Each jaw of a robot's brick gripper hangs on an aluminium angle, 436 mm long, with legs of 150 mm and 15 mm thick. Gripping a pack tries to open the angle's corner with 1.4 kN m. Two stiffeners in the inside corner of each angle, four to a gripper and 1,600 a year, should hold it square. Measured along the angle from its middle, a pneumatic cylinder fills the corner out to 58 mm. Screw heads stand on the upright leg up to 90.5 mm, and on the level leg from 117.5 mm on; a spanner has to reach both. Inside, each leg is 135 mm long. The angle is a weldable 6061 alloy.

On its own the angle's leg would take the moment at 1.4 million / (436 × 15² / 6) = 86 MPa, right at the corner, and would flex there. A triangular plate across the corner gives the joint depth instead.

Each plate is 130 mm along both legs and 12 mm thick. With half the moment it sees about 36 MPa across the corner, where it is only 99 mm deep. The legs' ends stay free by 5 mm. I cut it by laser from 6061-T6, the angle's own alloy, so that it welds well.

The thickness also suits the gap between the screw heads, which is 27 mm wide. A 12 mm plate in its middle, at 104 mm, leaves 7.5 mm on either side for the tool, and it is 40 mm away from the cylinder.

The two sharp tips are cut back to 15 mm, since a feathered edge would burn away in the weld. The inner corner is rounded to 8 mm.

The model, in build123d:

```python
"""Jaw gusset."""

import math
from functools import cache
from build123d import *

GUSSET = (130, 130)
GUSSET_THICK = 12


def corners(points):
    """The rolls of a belt for a polygon (x, y, corner radius) that runs anticlockwise."""
    rolls = []
    for before, (x, y, r), after in zip(points[-1:] + points[:-1], points, points[1:] + points[:1]):
        a, b = ((Vector(p[:2]) - Vector(x, y)).normalized() for p in (before, after))
        centre = Vector(x, y) + (a + b).normalized() * (r / math.sin(math.acos(a.dot(b)) / 2))
        rolls.append((centre.X, centre.Y, math.copysign(r, b.cross(a).Z)))
    return rolls


def run_normal(a, ra, b, rb):
    """The angle, in radians, at which a belt's straight run from roll a to roll b looks outward."""
    return math.atan2((b - a).Y, (b - a).X) - math.acos((ra - rb) / (b - a).length)


def belt(rolls, inset=0.0):
    """The face inside a belt laid anticlockwise round rolls (x, y, r); a negative r presses it in from outside."""
    rolls = [(Vector(x, y), r - inset) for x, y, r in rolls]
    if len(rolls) == 1:
        return Face(Wire.make_circle(rolls[0][1], Plane(rolls[0][0])))
    runs, edges = [], []
    for (a, ra), (b, rb) in zip(rolls, rolls[1:] + rolls[:1]):
        turn = run_normal(a, ra, b, rb)
        out = Vector(math.cos(turn), math.sin(turn))
        runs.append((a + out * ra, b + out * rb))
    for (start, end), (following, _) in zip(runs, runs[1:] + runs[:1]):
        edges += [Edge.make_line(start, end), Edge.make_tangent_arc(end, end - start, following)]
    return Face(Wire(edges))


def machine(features):
    """Cuts the features out of the part that is being built."""
    cutters = [feature.cutter().moved(feature.on.location * Pos(x, y)) for feature in features for x, y in feature.at]
    if cutters:
        add(cutters, mode=Mode.SUBTRACT)


def plate(outline, thick, features=()):
    with BuildPart() as piece:
        extrude(outline, thick, dir=(0, 0, 1))
        machine(features)
    return piece.part


def holed(rolls, *holes):
    """A blank's outline, with groups of round holes (points, d)."""
    with BuildSketch() as blank:
        add(belt(rolls))
        for points, d in holes:
            with Locations(*points):
                Circle(d / 2, mode=Mode.SUBTRACT)
    return blank.sketch.face()


def jaw_gusset_blank():
    return holed(corners([(0, 0, 8), (GUSSET[0], 0, 2), (GUSSET[0], 15, 4), (15, GUSSET[1], 4), (0, GUSSET[1], 2)]))


@cache
def make_jaw_gusset():
    return plate(jaw_gusset_blank(), GUSSET_THICK)


result = make_jaw_gusset()
```
